In a right-angle driven tool holder for lathes, the depth of a bevel pinion in its mating gear has to be set to suit each assembly. A ring between the floor of the pinion's bearing seat and the back of the bearing's outer ring does this. 200 are needed a year.

Sizes are measured from the seat floor and its axis:

- The seat is a 55 mm bore. Its floor has a 38 mm opening, and grinding leaves a fillet of up to 0.5 mm in the corner.
- The back of the bearing's outer ring lies nominally 2 mm from the floor. It is 55 mm across, with a 44 mm opening in which rollers and cage turn.
- The opposing bearing's outer ring backs onto the other side of the same floor. A nut clamps the two inner rings against a ground spacer, nominally 30 mm long, which sets the bearings' play or preload.
- Thrust is about 3 kN: 2.5 kN from the gear teeth at peak torque, the rest from the opposing bearing.
- The fitter must be able to take the ring out, correct its thickness and refit it either way up.
- It runs in grease, enclosed.

The thickness of this ring places the pinion, so its two faces matter most. I make it one solid ring, 2 mm thick, turned from 100Cr6 bearing tube, hardened and ground parallel on both faces. Taking 0.01 mm off a face lets the pinion sit 0.01 mm further back under thrust. Alone, it would also slacken the two bearings by 0.01 mm, so the spacer between their inner rings must be ground 0.01 mm shorter too. A thicker ring needs a spacer longer by as much, or the bearings are overloaded. Hard faces also resist nicks when the ring is taken out and refitted, and a nick would tilt the bearing.

The outside is 54.9 mm, which leaves 0.1 mm of play in the 55 mm seat, so the ring slides in and out. Both outer edges have 0.5 mm chamfers. With a square edge the ring would ride on the corner fillet and not reach the floor. Chamfering both edges lets it go in either way up.

The 48 mm bore stays 2 mm a side outside the bearing's opening, clear of rollers and cage. The flat face left is 48 to 53.9 mm across, about 470 mm², so 3 kN presses on it with 3,000 / 470 = 6.4 MPa, which is very little for steel.

The model, in OpenSCAD:

```openscad
// Pinion shim. Its chamfers clear the ground corner of the seat, either way up.

$fn = 192;

CENTRE_HEIGHT = 70;  // mounting face to spindle axis
EDGE = 0.5;  // drawn chamfers
LOWER_BEARING = [30, 55, 17, 13, 5.9, 19, 16];  // 32006, C 36 kN
SPACER_PLAY = 0.1;
RIB_BOTTOM = -19;
GEAR_BACK = 32;
LOWER_Z = GEAR_BACK + LOWER_BEARING[2];
SHIM_BORE = 48;

// Ring standing on z = 0, with both outer edges chamfered.
module make_ring(bore, outside, length, edge) {
    rotate_extrude()
        polygon([
            [bore / 2, 0],
            [outside / 2 - edge, 0],
            [outside / 2, edge],
            [outside / 2, length - edge],
            [outside / 2 - edge, length],
            [bore / 2, length]
        ]);
}

make_ring(
    bore = SHIM_BORE,
    outside = LOWER_BEARING[1] - SPACER_PLAY,
    length = CENTRE_HEIGHT + RIB_BOTTOM - LOWER_Z,
    edge = EDGE
);
```
